When a stacker crane's 9 m mast is set on its base, it must be plumbed across the aisle. Please design the piece that goes under each of its two uprights for this.

The mast's foot and the seat below it are both flat plates of 800 × 290. From their common centre:
- the uprights, 102 wide and 152 deep, stand at x = ±260;
- M20 bolts pass at x = ±230 and ±340, y = ±112;
- 16 mm dowels sit at x = ±100, y = 105;
- a 180 hole is in the middle.

In a buffer stop one side may carry 160 kN in compression. The height needed differs from crane to crane, between 0.3 and 3.4 mm, and fitters choose it on site. The building is indoors and the joint stays closed for years. Allow for 40 a year.

Height has to be chosen in small steps, so this is a flat shim cut from sheets of several thicknesses, 1.9 nominal. With the two shims 530 apart, a difference of 0.1 moves the mast's top by about 1.7 mm.

Each shim covers the foot from x = 130 to its outer edge at 400, over the full 290. That puts it under the whole upright with metal all round. Over the whole shim 160 kN would average about 2 MPa, but the 25 mm foot can't spread it that far. Even straight under the upright's 8 mm walls, about 3,620 mm², it is only some 44 MPa, which mild steel sheet bears easily. Starting at 130 keeps it clear of dowel and centre hole.

Four 24 mm holes clear the M20 bolts. The pattern is symmetrical front to back, so the same piece, turned round, serves the other upright.

Galvanised sheet is protected as bought, and paint would only creep under the bolts' clamping. Laser cutting handles any thickness from one drawing.

CAD program (CadQuery, mm):

```python
"""Mast shim. One under each upright; they plumb the mast across the aisle."""

import cadquery as cq

BOTH = (-1, 1)
T2 = 1.9
SHIM = T2  # nominal; each shim is picked from the sheets of 0.3 to 3.4 when the mast is plumbed
FOOT_SIZE, FOOT_BOLTS = (800, 290), [(s * x, t * 112) for s in BOTH for t in BOTH for x in (230, 340)]


def block(x0, x1, y0, y1, z0, z1, r):
    return (
        cq.Workplane("XY")
        .box(x1 - x0, y1 - y0, z1 - z0, centered=(True, True, False))
        .edges("|Z")
        .fillet(r)
        .translate(((x0 + x1) / 2, (y0 + y1) / 2, z0))
    )


def holes(body, d, points):
    """Through holes along z."""
    return body.cut(cq.Workplane("XY").pushPoints(points).circle(d / 2).extrude(SHIM))


part = block(130, FOOT_SIZE[0] / 2, -FOOT_SIZE[1] / 2, FOOT_SIZE[1] / 2, 0, SHIM, 20)
part = holes(part, 24, [(u, v) for u, v in FOOT_BOLTS if u > 0])

result = part
```
